- Closes a small quadcopter's body and carries the battery on its outer face.
- Datum: body centre, x to the nose.
- Six posts inside, M3 screws from outside: (-63.5, ±11), (-22.3, ±13.7), (54.5, ±12.5).
- Two side plates, tabs 4 × 2 mm and 1.9 mm long, enter from inside at x = 26.7 and 45.7, y = ±12.
- A 2 mm rubber pad, glued to the outer face and cut away round the screws, keeps the battery off their heads, which stand 1.65 mm proud.
- Battery 75 × 30 mm, held by a 15 mm strap round plate and pack; it presses with up to 15 N. Its lead enters the body at the tail.
- A camera lens, 15 mm across, tilts up to 45° about a cross axis at x = 41.5, 12 mm inside the inner face, and must pass this plate.
- Propeller discs, 76.2 mm, turn about (±42.1, ±57.0); keep 2 mm away.
- Damp, outdoor use; light; must not conduct.
- 300 a year.

With 15 N spread under a battery and six posts behind it, 2 mm phenolic laminate is enough, and it is light and insulates. It is routed, 125.7 mm long and 32 mm wide for most of that, which leaves 2.9 mm to the discs.

The nose is notched for the lens. At 45° the lens's upper edge crosses the inner face at x = 42.9. The notch starts at x = 43, and its 0.4 mm chamfer moves the edge there back to 42.6, so the lens passes by 0.2 mm. A second notch at the tail, 8.7 mm deep, lets the battery lead in.

The edge swells to 17.3 mm from the centre line at the middle posts, which keeps 2 mm of material outside their holes. With a small horn at x = -0.6, that swelling also stops the strap from sliding. The tab slots are 4.25 × 2.25 mm with relieved corners and a lead-in on the inner face. Windows take out mass between the fixings.

The model, in FreeCAD:

```python
"""Top plate. Its battery face is z = 0."""

import math

import FreeCAD as App
import Part
from FreeCAD import Vector

PLATE_T = 2
PLATE_CHAMFER = 0.4  # outlines and windows
LEAD_IN = 0.3
M3_CLEAR = 3.2
REAR_POST = (-63.5, 11)
MIDDLE_POST = (-22.3, 13.7)
FRONT_POST = (54.5, 12.5)
CAMERA_PLATE_Y = 12  # a 22 mm bay; a 19 or 20 mm camera is clamped in it with its own washers and M2 x 6 screws
TABS_X = (26.7, 45.7)  # alike in both main plates
TAB_W = 4
TAB_PLAY = 0.25  # 0.19 once varnished, with room for the sheet's thickness to vary
SLOT_RELIEF_D = 1.1
SLOT_RELIEF_IN = (0.3, 0.1)  # from a slot's corner to the centre of its relief
SLOT_LEAD_R = 0.6  # corners at the foot of a slot's lead-in
FRONT_SIDE_WINDOW = [(30.6, 6.6, 1.5), (33.8, 2.6, 1.5), (40.6, 2.6, 1.5), (43, 7.2, 1.5), (39.8, 9.2, 1.5), (32.6, 9.2, 1.5)]
TOP_HALF = [
    (-56.5, 0, 4), (-64.5, 6.6, 8), (-67.5, 8.3, 2.5), (-67.5, 14.8, 3.8), (-57.5, 15, 2), (-55.3, 16.3, 1.3),
    (-53.2, 15.4, 3), (-27, 16, 10), (-22.3, 17.6, 6), (-17.6, 16, 10), (-2.8, 16, 2), (-0.6, 17.2, 1.3), (1.6, 16, 2),
    (58.2, 16, 3.6),
    (58.2, 8.4, 3.6), (46.8, 7.8, 3), (43, 2.2, 3),  # notch that the lens tilts up through
]
TOP_REAR_WINDOW = [(-52.8, 6.6, 1.5), (-48.6, 2.7, 1.5), (-39.3, 2.7, 1.5), (-35.8, 6.3, 1.5), (-39.3, 9.6, 1.5), (-49.8, 9.6, 1.5)]
TOP_REAR_KITE_HALF = [(-36, 0, 1.5), (-29.6, 6.4, 2), (-12.6, 1.4, 1.5)]
TOP_FRONT_KITE_HALF = [(12.6, 1.4, 1.5), (24.3, 6.2, 2), (31, 0, 1.5)]
TOP_MIDDLE_WINDOW = [(3.6, 8.2, 1.5), (5, 3, 1.5), (9, 3, 2), (15.9, 7.3, 1.5), (13.8, 10.3, 1.5), (5.4, 10.3, 1.5)]


def across(points):
    """The same points on the other side of the X axis."""
    return [(x, -y, *rest) for x, y, *rest in points]


def behind(points):
    """The same points on the other side of the Y axis."""
    return [(-x, y, *rest) for x, y, *rest in points]


def whole(half):
    """A closed run of corners from its half."""
    return half + [c for c in reversed(across(half)) if c[1]]


def pair(*points):
    return [p for x, y in points for p in ((x, y), (x, -y))]


def four(point):
    return pair(point, *behind([point]))


def profile(corners):
    """A face through corners, each rounded by its own radius."""
    arcs = []
    for before, corner, after in zip(corners[-1:] + corners[:-1], corners, corners[1:] + corners[:1]):
        x, y, radius = corner
        p = Vector(x, y, 0)
        u = (Vector(before[0], before[1], 0) - p).normalize()
        v = (Vector(after[0], after[1], 0) - p).normalize()
        half_angle = u.getAngle(v) / 2
        setback = radius / math.tan(half_angle)
        middle = p + (u + v).normalize() * (radius / math.sin(half_angle) - radius)
        arcs.append((p + u * setback, middle, p + v * setback))
    edges = []
    for arc, following in zip(arcs, arcs[1:] + arcs[:1]):
        edges.append(Part.Arc(*arc).toShape())
        edges.append(Part.LineSegment(arc[2], following[0]).toShape())
    return Part.Face(Part.Wire(edges))


def all_rims(part):
    """The edges of a flat piece's two faces, with those of its windows."""
    return [e for e in part.Edges if e.BoundBox.ZLength < 0.01]


def tab_slots(corner_r):
    u, v = (TAB_W + TAB_PLAY) / 2, (PLATE_T + TAB_PLAY) / 2
    return [
        profile([(x - u, y - v, corner_r), (x + u, y - v, corner_r), (x + u, y + v, corner_r), (x - u, y + v, corner_r)])
        for x, y in TAB_PLACES
    ]


def on_slot_top(edge):
    c = edge.CenterOfMass
    return c.z > PLATE_T - 0.01 and any(
        abs(c.x - x) < (TAB_W + TAB_PLAY) / 2 + 0.01 and abs(c.y - y) < (PLATE_T + TAB_PLAY) / 2 + 0.01
        for x, y in TAB_PLACES
    )


PAD_WINDOWS = [
    whole(TOP_REAR_KITE_HALF),
    *[w for side in (TOP_REAR_WINDOW, behind(TOP_MIDDLE_WINDOW), TOP_MIDDLE_WINDOW) for w in (side, across(side))],
]
TOP_WINDOWS = [*PAD_WINDOWS, whole(TOP_FRONT_KITE_HALF), FRONT_SIDE_WINDOW, across(FRONT_SIDE_WINDOW)]
RED_POSTS = pair(REAR_POST, MIDDLE_POST)
BLACK_POSTS = pair(FRONT_POST)
POSTS = RED_POSTS + BLACK_POSTS
TOP_SEATS = [(M3_CLEAR, POSTS)]
TAB_PLACES = pair(*[(x, CAMERA_PLATE_Y) for x in TABS_X])
SLOT_RELIEF_AT = ((TAB_W + TAB_PLAY) / 2 - SLOT_RELIEF_IN[0], (PLATE_T + TAB_PLAY) / 2 - SLOT_RELIEF_IN[1])
SLOT_RELIEFS = [(x + u, y + v) for x, y in TAB_PLACES for u, v in four(SLOT_RELIEF_AT)]

up = Vector(0, 0, PLATE_T)
plate = profile(whole(TOP_HALF)).extrude(up)
for window in TOP_WINDOWS:
    plate = plate.cut(profile(window).extrude(up))
plate = plate.makeChamfer(PLATE_CHAMFER, all_rims(plate))
for slot in tab_slots(SLOT_LEAD_R):
    plate = plate.cut(slot.extrude(up))
plate = plate.makeChamfer(PLATE_CHAMFER, [e for e in plate.Edges if on_slot_top(e)])  # lead-in on the bay side
for x, y in SLOT_RELIEFS:
    plate = plate.cut(Part.makeCylinder(SLOT_RELIEF_D / 2, PLATE_T, Vector(x, y, 0)))
for d, places in TOP_SEATS:
    for x, y in places:
        plate = plate.cut(Part.makeCylinder(d / 2, PLATE_T, Vector(x, y, 0)))
        plate = plate.cut(Part.makeCone(d / 2 + LEAD_IN, d / 2, LEAD_IN, Vector(x, y, 0)))

result = plate
Part.show(result)
```
